This lid closes a robot's cocktail shaker; it touches the drink. Datum: the cup's axis and rim; mm.

- Cup: inside radius 42.2, rim turned out to radius 46.5.
- Hinge axis: 76 aside, 22 below the rim. The lid swings in and out on it.
- Rim seal: flat silicone ring, 2 thick, bore 67, outside 94, squeezed 0.2.
- Wiper: silicone ring, 1.5 thick, bore 67, outside 85.4, running on the cup's wall 5 to 7 below the rim.
- Air valve: 12 mm umbrella with a 2.5 stem for a 2 thick seat, opening at 0.5 kPa; it hangs on the drink's side. Ice chills the air in the cup, and the drive lifts with only 21 N.
- A flat arm, 8 wide, lies across the top with M3 screws 22 to each side of the axis.
- Pressed down with 32 N; 3,000 a year.

Acetal suits food, takes threads and is light on the swinging arm. The lid is round apart from a few holes, so it is turned from rod.

A 6 mm disc of 96 mm covers the rim. Below it an 11 mm plug carries both rings in grooves cut to 68 mm, on which their 67 mm bores sit stretched. They pull off for cleaning.

The hinge limits the plug. On its arc the near lower edge moves towards the cup's wall as it rises; at 74 mm across it passes the rim with about 2 mm to spare.

The valve hangs under a 2 mm floor, left by a 12 mm well from above, and four 2 mm holes feed it. At 0.5 kPa the suction on the mouth is 5,600 mm² × 0.0005 N/mm² = 2.8 N, well under 21 N. The M3 threads are 8 mm deep in 17 mm of plastic.

The part in CadQuery (millimetres):

```python
"""Lid. Origin: on the cup's axis at the disc's underside, 1.8 above the rim (the squeezed seal lies between); z up, out of the cup."""

import cadquery as cq

PITCH = {3: 0.5}
LID_THREAD = 8
LID_R = 48
LID_THICK = 6
LID_PLUG = 37
SEAL_THICK = 2
LID_SCREWS = (-22, 22)
LID_NECK, LID_DEPTH, WIPER_DEPTH, WIPER_THICK = 34, 11, 7, 1.5
VALVE_STEM = 2.5
VALVE_SEAT = 2
VALVE_WELL = 12
VENT_D = 2
VENT_R = 3.6


def groove(depth, thick):
    """A ring around the neck, from the given depth down."""
    return cq.Workplane("XY", origin=(0, 0, -depth)).circle(LID_R).circle(LID_NECK).extrude(-thick)


disc = (
    cq.Workplane("XY")
    .circle(LID_R)
    .extrude(LID_THICK)
    .faces("<Z").edges().chamfer(0.5)
    .faces(">Z").edges().chamfer(2)
)

# Its plug has two grooves, which keep the seal and the wiper.
plug = (
    cq.Workplane("XY")
    .circle(LID_PLUG)
    .extrude(-LID_DEPTH)
    .faces("<Z").edges().chamfer(1)
    .cut(groove(0, SEAL_THICK))
    .cut(groove(WIPER_DEPTH, WIPER_THICK))
)

screws = [(x, 0) for x in LID_SCREWS]

result = (
    disc.union(plug)
    .faces(">Z").workplane(origin=(0, 0, LID_THICK))
    .cboreHole(VALVE_STEM, VALVE_WELL, LID_THICK + LID_DEPTH - VALVE_SEAT)
    .polarArray(VENT_R, 45, 360, 4)
    .hole(VENT_D)
    # A blind thread, drilled two pitches deeper.
    .pushPoints(screws)
    .hole(3, LID_THREAD)
    .pushPoints(screws)
    .hole(3 - PITCH[3], LID_THREAD + 2 * PITCH[3])
)
```
